The job is to hold a carbon tube in place inside a glider's plastic tail boom, so that both bend as one. The position is y = 280 to 283 mm aft of the wing's leading edge; heights count from the belly.

The tube's axis is at z = 56.5. It is 19.0 mm across at y = 280 and tapers toward the tail, from where this part is slid on. The boom's shell is 1.2 mm thick and made in two halves, joined on the centreline. Outside, it is 32.3 mm wide and reaches from z = 31.2 to 69.35, with a section between an ellipse and a rounded rectangle. Epoxy bonds this part to the tube and the first half, and to the second half as that goes on. Loads are the shear between shell and tube in flight and on landing. Sixty a year.

Shell and tube need a flat web between them, so this is a plate of 3 mm plywood, cut by laser. Plywood takes epoxy well on both its faces and its edges.

The hole is 19.1 mm, just over the tube's diameter at the front face. The part slides freely up the taper to its place, with about 0.05 mm all round for glue.

The outline follows the inside of the shell, but bears only at four shoulders, with 0.14 mm for glue. At top, sides and belly it steps back by a further 0.4 mm. The shoulders set the position, and the hollows leave room for the glue's fillet and for the seam between the halves.

The tube sits high in the boom, so only about 1.5 mm of wood is left above the hole. That is the weak spot while the part is handled; once bonded, shell and tube hold it on both sides.

CAD program (OpenSCAD, mm):

```openscad
// Second boom former.

$fn = 96;
eps = 0.01;

POD = [  // y, belly, top, half width, fullness of the upper half (2 is an ellipse)
    [-264, 17, 63, 21, 2.7], [-200, 7, 72, 25.5, 2.6], [-150, 2, 79, 28, 2.4], [-90, 0, 85, 29.5, 2.2], [-25, 0, 87.5, 29.5, 2],
    [25, 0, 87, 29, 2], [100, 2, 85, 28.5, 2.6], [160, 10, 81, 25.5, 2.7], [210, 22, 70.5, 20.5, 2.7], [260, 30, 69.5, 17, 2.6],
    [380, 34.5, 69, 13.5, 2.5], [540, 40.5, 69, 10.5, 2.5], [660, 45, 69, 9, 2.5], [811, 48, 68, 8.5, 2.5],
];
BELLY_FULLNESS = 2.7;
SHELL_WALL = 1.2;
BOND = 0.14;  // glue line between the frame and the shell
RELIEF = 0.4;  // room for the glue's fillet between a former's shoulders
INNER = SHELL_WALL + BOND;
DRAFT = 2;
PLY = 3;
TAB_PLAY = 0.1;
BOOM_Y = [189, 739];
BOOM_D = [20, 14];
BOOM_Z = 56.5;
BOOM_FORMER_Y = [BOOM_Y[0], 280, 470];

function rate(k, column) = (POD[k + 1][column] - POD[k][column]) / (POD[k + 1][0] - POD[k][0]);

function slope(k, column) =
    k == 0 ? rate(0, column) :
    k == len(POD) - 1 ? rate(k - 1, column) :
    let (p = rate(k - 1, column), q = rate(k, column))
    p * q > 0 ? 2 * p * q / (p + q) : 0;

// Belly, top, half width and fullness at y, on curves through POD that never overshoot.
function pod_row(y) =
    let (
        k = min(max(len([for (row = POD) if (row[0] <= y) 1]) - 1, 0), len(POD) - 2),
        step = POD[k + 1][0] - POD[k][0],
        t = (y - POD[k][0]) / step
    )
    [for (column = [1:4])
        (1 + 2 * t) * pow(1 - t, 2) * POD[k][column] + t * pow(1 - t, 2) * step * slope(k, column)
        + t * t * (3 - 2 * t) * POD[k + 1][column] + t * t * (t - 1) * step * slope(k + 1, column)];

// [x, z] on the pod's section, at an angle from the top toward +X. The halves lean in from the seam by their draft.
function pod_point(row, angle, inset = 0) =
    let (
        belly = row[0], top = row[1], half = row[2], fullness = row[3],
        across = sin(angle),
        up = cos(angle),
        power = 2 / (up > 0 ? fullness : BELLY_FULLNESS),
        x = (half - inset) * sign(across) * pow(abs(across), power),
        high = (top - belly) / 2 - inset - abs(x) * tan(DRAFT)
    )
    [x, (top + belly) / 2 + high * sign(up) * pow(abs(up), power)];

// A former's outline, with its height along Y. It bears on the shell at four shoulders.
// relief: further in at the top, the sides and the belly.
module pod_outline(y, inset = INNER, relief = RELIEF) {
    row = pod_row(y);
    polygon([for (angle = [0:359]) pod_point(row, angle, inset + relief * pow(cos(2 * angle), 4))]);
}

function boom_radius(y) =
    (BOOM_D[0] + (BOOM_D[1] - BOOM_D[0]) * (y - BOOM_Y[0]) / (BOOM_Y[1] - BOOM_Y[0])) / 2;

y = BOOM_FORMER_Y[1];

difference() {
    linear_extrude(PLY)
        pod_outline(y + PLY);
    translate([0, BOOM_Z, -eps])
        cylinder(r = boom_radius(y) + TAB_PLAY / 2, h = PLY + 2 * eps);
}
```
